Two taper roller bearings carry the shaft of a hydraulic motor, and this piece keeps their outer rings 21 mm apart in a housing bore of 95 mm. The rings' facing sides are flat from 81 to 92 mm in diameter, and a screwed cover clamps rings and piece together with about 82 kN; the rollers and inner rings turn inside, in oil of up to 80 °C. The bearings' preload is set elsewhere, by a nut on the shaft, and 3,000 pieces are needed a year.

The piece only carries compression, so a plain ring will do. An outside diameter of 94.8 mm slides into the 95 mm bore. The 84 mm bore stays clear of the 81 mm mouths of the bearing rings and leaves a wall of 5.4 mm.

The section is π/4 x (94.8² - 84²) = 1,517 mm², so 82 kN gives 54 MPa. C45 bears that without hardening. On the flat of the bearing rings, from 84 to 92 mm, the pressure is 74 MPa.

What matters is that the ends are parallel, since a wedge would tilt one outer ring against the other. The ring is turned from tube, parted off and ground to 21 mm on both ends. One outer edge has a 0.5 mm chamfer.

The part in CadQuery (millimetres):

```python
"""Cup spacer."""

import cadquery as cq

EDGE = 0.5
BEARING_D = 95
SPACER_L = 21
SPACER_BORE = 84
SPACER_D = BEARING_D - 0.2

result = (
    cq.Workplane("XY")
    .circle(SPACER_D / 2)
    .extrude(SPACER_L)
    .faces(">Z")
    .chamfer(EDGE)
    .cut(cq.Workplane("XY").circle(SPACER_BORE / 2).extrude(SPACER_L))
)
```
